Two of these parts stand side by side in a lamp's neck and carry the head on a tilting bearing between them. Datum is the neck's swing axis, with x negative toward the head and y up. At the rear they lie on a block that ends at x = −20.5, held by M4 bolts at (−16, 8.5) and (−16, −8.5). The bearing tilts on an M4 bolt at (−55, 6.2), which squeezes the pair together through disc springs with 1,200 N and must go on doing so as the nylon wears. A 6 mm peg on the bearing, 11 mm from that bolt and 15° below straight ahead, must be stopped at 25° of tilt each way. The housing round the rear leaves 15 mm above and below centre as far as x = −27.6; ahead of that there are 18 mm. At the rear bolts the pair takes up to 8 N m in the plane of tilt. 40,000 a year.

Two things pull against each other: the part must be stiff in the plane of tilt, yet give sideways to follow the wear. A flat plate on edge does both. I blank it from 2 mm S355 steel and zinc plate it.

In its plane, each plate takes 4 N m. At the rear bolts it is 28 mm high, less two 4.3 mm holes, with a section modulus of about 171 mm³, so it sees 23 MPa. Sideways, the 34.5 mm that stand free of the block give way at about 30 N for each 0.1 mm. That is little out of 1,200 N, so the squeeze lasts.

The stop costs no extra part. The front edge has a notch, 15.4 mm wide and turned 15° to suit the peg, whose sides meet it at 25°. Between notch and bolt hole 4.8 mm of steel remain. The plate is 28 mm high inside the housing and rises to y = 16 ahead of it, to give the bearing a wider face.

CAD program (FreeCAD, mm):

```python
"""Cheek plate. The stop peg swings in the notch at its front."""

from math import cos, radians, sin
import FreeCAD as App
import Part
from FreeCAD import Vector

PLATE_T = 2
M4_HOLE = 4.3
YOKE_BOLTS = [(-16, 8.5), (-16, -8.5)]
TILT_X, TILT_Z, TILT_STOP = -55, 6.2, 25  # the cross bolt
STOP_R, STOP_D, STOP_ANGLE = 11, 6, 15  # the tilt's stop peg, ahead of the cross bolt and below it


side, floor = STOP_R * sin(radians(TILT_STOP)) + STOP_D / 2 + 0.05, STOP_D / 2 + 0.05 - STOP_R * cos(radians(TILT_STOP))
frame = App.Placement(Vector(TILT_X, TILT_Z, 0), App.Rotation(Vector(0, 0, 1), STOP_ANGLE))
corners = [(-13.5, side, 1), (floor, side, 2.8), (floor, -side, 2.8), (-13.5, -side, 1)]
notch = [(*tuple(frame.multVec(Vector(x, y, 0)))[:2], r) for x, y, r in corners]
outline = [(-10.5, -14, 4), (-10.5, 14, 4), (-30, 14, 10), (-45, 16, 10), (-70, 16, 2), *notch, (-64, -10, 3), (-30, -14, 10)]

points = [Vector(x, y, 0) for x, y, _ in outline]
plate = Part.Face(Part.makePolygon(points + points[:1])).extrude(Vector(0, 0, PLATE_T))
for x, y, r in outline:
    middle = Vector(x, y, PLATE_T / 2)
    edge = min(plate.Edges, key=lambda e: e.CenterOfMass.distanceToPoint(middle))
    plate = plate.makeFillet(r, [edge])

holes = [Part.makeCylinder(M4_HOLE / 2, PLATE_T, Vector(x, y, 0)) for x, y in [(TILT_X, TILT_Z), *YOKE_BOLTS]]
result = plate.cut(holes)
Part.show(result)
```
